- Links a motor shaft to its holding brake: it turns with the shaft until two faces that do not turn grip it.
- It carries a friction ring on each side, 44 mm outside, 34 mm inside and 0.5 mm thick, bonded on.
- The shaft's hub is a 14 mm square with 2.5 mm corner radii and 4.5 mm long. The disc must slide on it by a few tenths of a millimetre and find its own place between the faces.
- Three fixed posts, 5 mm in diameter, stand round it on a 51 mm circle.
- Braking torque reaches 0.34 N m; running speed is 1500 rpm with the brake open.
- Vacuum, -40 to 80 °C.
- Make 20 a year.

The friction rings need a flat, light carrier that floats. A 1 mm disc of stainless 304 does it, laser-cut and tumbled; it needs no bend, thread or plating.

The outside is 44 mm, the same as the rings, so they are backed to their edge and 1 mm remains to each post. The square hole is 14.2 mm with 2.5 mm corners. Its 0.2 mm of play lets the disc slide and settle between the two faces, so both rings share the load.

Torque passes near the ends of the flats, about 4.5 mm from their middle. With all four in contact, each takes 340 / (4 × 4.5) = 19 N, which is little for a 1 mm edge. The price of the play is a slight rotation of the shaft before the brake holds. The disc is lapped flat after the rings are bonded on.

CAD program (build123d, mm):

```python
"""Brake disc."""

from build123d import *

POCKET_R = 2.2
DISC_D = 44
DISC_T = 1
SQUARE_W = 14
SQUARE_R = 2.5
SQUARE_PLAY = 0.2


def rounded(length, width, radius=POCKET_R):
    with BuildSketch() as sketch:
        RectangleRounded(length, width, radius)
    return sketch.sketch


def square_outline(play=0):
    return rounded(SQUARE_W + play, SQUARE_W + play, SQUARE_R)


with BuildPart() as part:
    with BuildSketch():
        Circle(DISC_D / 2)
        add(square_outline(SQUARE_PLAY), mode=Mode.SUBTRACT)
    extrude(amount=DISC_T)

result = part.part
```
